On a sloping track, charged battery cells (18.6 × 65 mm, 46 g) roll sideways at up to 0.72 m/s over ten lanes, 20.5 mm apart. This part closes one lane's floor. Pushed forward, it lets the arriving cell fall in and keeps it from jumping the gap. Measure from the lane's centre, the floor and the front face of the plate behind.

Cells occupy 8 to 76.6 mm forward. The track's walls, 0 to 8 and 76.6 to 83 forward (to 85 from 4 above the floor), leave a slot from 5.1 below the floor to 0.6 above it, and a notch 2.4 to 18.1 downhill, up to 13.5 high. Above 14.5 the front wall begins at 75 and keeps an arriving cell's body behind that. Between the walls, dividers 1.5 thick stand 10.25 to either side of the lane's centre, their tops 0.3 below the floor. A guide 10 to 16 behind has a way 8.2 wide, centred 13.5 downhill, its bottom 0.4 above the floor. An M4 stud pushes 97 behind, 13.5 downhill and 6.5 up, with 47 N over 80 mm at 550 mm/s. Indoors, dry; 600 a year.

Opening the floor and blocking the way must happen together, so one piece does both: a tongue that is the floor, and a bar on its downhill side that follows it across the track.

The bar is 8 mm wide and rises to 12 mm, above the cell's centre at 9.3, so a cell can't climb it. Its uphill face is 9.5 mm from the lane's centre, so a stopped cell hangs over its own lane. It starts 0.5 mm above the floor and so clears the next gate's tongue.

The tongue is 18.6 × 5 mm and runs from 3 mm behind the plate's face to 83 in front. After 80 mm its heel stands at 77, just clear of the cell space, and the bar's tail, now 17 behind, still fills the guide. The 3.2 mm radius between heel and bar does reach back into the cell space, to 73.8. But at 75, where an arriving cell's body ends, it stands only 0.2 mm out from the bar, and the lane, 19 mm wide between its dividers, leaves a cell 0.4. The heel is chamfered below to find the rear wall's slot again, and tapered 1.5 × 4 mm on both sides to pass back between the dividers, with 0.2 mm to spare at each.

Acetal slides dry and insulates. Milling from plate suits 600 a year while the shape may still change.

The part in CadQuery (millimetres):

```python
"""Gate. From the brief's datum x runs uphill, y up from the floor and z forward."""

import cadquery as cq

ROOM = 67
BACK_T = 8
ROOM_FRONT = BACK_T + ROOM
SKIRT_T = 8
SKIRT_FACE = ROOM_FRONT + SKIRT_T
GATE_W = 18.6
GATE_T = 5
GATE_BAR_X = -13.5
GATE_BAR_W = 8
GATE_BAR_H = 12
GATE_JOIN_X = -3
GATE_HEEL = -3
GATE_ROD_Y = 6.5
GATE_TAIL = -97
GATE_LEAD = 1.5
GATE_TAPER = 4
PITCH = {3: 0.5, 4: 0.7, 5: 0.8, 6: 1, 8: 1.25, 10: 1.5, 12: 1.25}


def drill(origin, d, depth):
    return cq.Workplane("XY", origin=origin).circle(d / 2).extrude(depth)


def tap(origin, m, depth):
    """A blind thread, with its core hole three pitches deeper."""
    core = drill(origin, round(m - PITCH[m] + 0.01, 1), depth + 3 * PITCH[m])
    return drill(origin, m, depth).union(core)


def edge_at(x, y, z):
    return cq.selectors.NearestToPointSelector((x, y, z))


x, low, high, tail = GATE_W / 2, GATE_BAR_X - GATE_BAR_W / 2, GATE_BAR_X + GATE_BAR_W / 2, GATE_TAIL
taper = [(-x, GATE_HEEL + GATE_TAPER), (GATE_LEAD - x, GATE_HEEL)]

plate = (
    cq.Workplane("XZ")
    .polyline([*taper, *[(-a, z) for a, z in reversed(taper)], (x, SKIRT_FACE), (-x, SKIRT_FACE)])
    .close()
    .extrude(GATE_T)
    .edges("|Y and >Z")
    .fillet(1)
)

# the heel's lead-in to the rear wall's slot
lead_in = (
    cq.Workplane("YZ")
    .polyline([(-GATE_T, GATE_HEEL), (GATE_LEAD - GATE_T, GATE_HEEL), (-GATE_T, GATE_HEEL + GATE_LEAD)])
    .close()
    .extrude(x, both=True)
)

bar_y = (0.5 + GATE_BAR_H) / 2
bar = (
    cq.Workplane("XZ", origin=(0, 0.5, 0))
    .polyline([
        (low, tail),
        (high, tail),
        (high, GATE_HEEL),
        (GATE_JOIN_X, GATE_HEEL),
        (GATE_JOIN_X, BACK_T - 1),
        (low, BACK_T - 1),
    ])
    .close()
    .extrude(0.5 - GATE_BAR_H)
    .edges(edge_at(high, bar_y, GATE_HEEL))
    .fillet(3.2)
    .edges(edge_at(GATE_JOIN_X, bar_y, GATE_HEEL))
    .fillet(GATE_LEAD)
    .edges("|Y and >Z")
    .fillet(1)
)

join = (
    cq.Workplane("XZ")
    .polyline([*taper, (GATE_JOIN_X, GATE_HEEL), (GATE_JOIN_X, BACK_T - 1), (-x, BACK_T - 1)])
    .close()
    .extrude(-0.5)
    .edges(edge_at(GATE_JOIN_X, 0.25, GATE_HEEL))
    .fillet(GATE_LEAD)
    .edges(edge_at(GATE_JOIN_X, 0.25, BACK_T - 1))
    .fillet(1)
)

result = (
    plate.cut(lead_in)
    .union(join)
    .union(bar)
    .cut(tap((GATE_BAR_X, GATE_ROD_Y, tail), 4, 12))
)
```
